We need the running track for the table of a pneumatic actuator. Four are let into an aluminium tube 1160 mm long, and 8 mm steel followers, 5 mm wide, roll on them at up to 1.5 m/s. The design load on a follower is 184 N.

Each track lies in a groove that runs the tube's full length. Measured from its floor, the groove is 4.2 mm wide, has 1.25 mm corner radii and closes in to a 3.5 mm mouth at 2.2 mm. The running face must stand 0.2 to 0.4 mm above that mouth. A soft pad 5 mm long fills each end of the groove and should be squeezed by about 0.6 mm. On two of the tracks, clamps 20 mm long also press on the running face with up to 5.2 kN.

The range is 5 to 60 °C, with some dust. Quantity: 8,000 a year.

A small steel roller on a narrow track means high contact stress, so I start there. I choose flat wire of 4 x 2.5 mm with 1.2 mm corner radii, which leaves a running flat 1.6 mm wide. Under 184 N an 8 mm roller makes about 1,030 MPa on it. That needs bearing steel, 100Cr6, hardened to about 60 HRC and ground on the running face. The 5.2 kN clamp spreads over 20 x 1.6 mm, only about 160 MPa.

The wire has 0.1 mm of play at each side, so it slides in from the tube's end. Its 4 mm width can't lift out through the 3.5 mm mouth, and it needs no screws. The face stands 0.3 mm proud.

I cut it to 1151.2 mm, which squeezes each pad by 0.6 mm. From 20 to 60 °C the aluminium grows about 0.5 mm more than the steel, 0.26 mm at each end, so the pads still press.

CAD program (build123d, mm):

```python
"""Guide rail."""

from build123d import *

STROKE = 1000
LENGTH = STROKE + 220
HEAD_L = 30
TUBE_L = LENGTH - 2 * HEAD_L
RAIL_W = 4
RAIL_T = 2.5
RAIL_R = 1.2
RAIL_SPACER_L, RAIL_SPACER_SQUEEZE = 5, 0.6  # soft pads take up saw cuts and heat
RAIL_L = round(TUBE_L - 2 * (RAIL_SPACER_L - RAIL_SPACER_SQUEEZE), 1)


def across(y=0):
    """The plane of a cross-section at y; its normal points to -y."""
    return Plane.XZ.offset(-y)


length = RAIL_L

with BuildPart() as part:
    with BuildSketch(across()):
        RectangleRounded(RAIL_W, RAIL_T, RAIL_R)
    extrude(amount=length / 2, both=True)

result = part.part
```
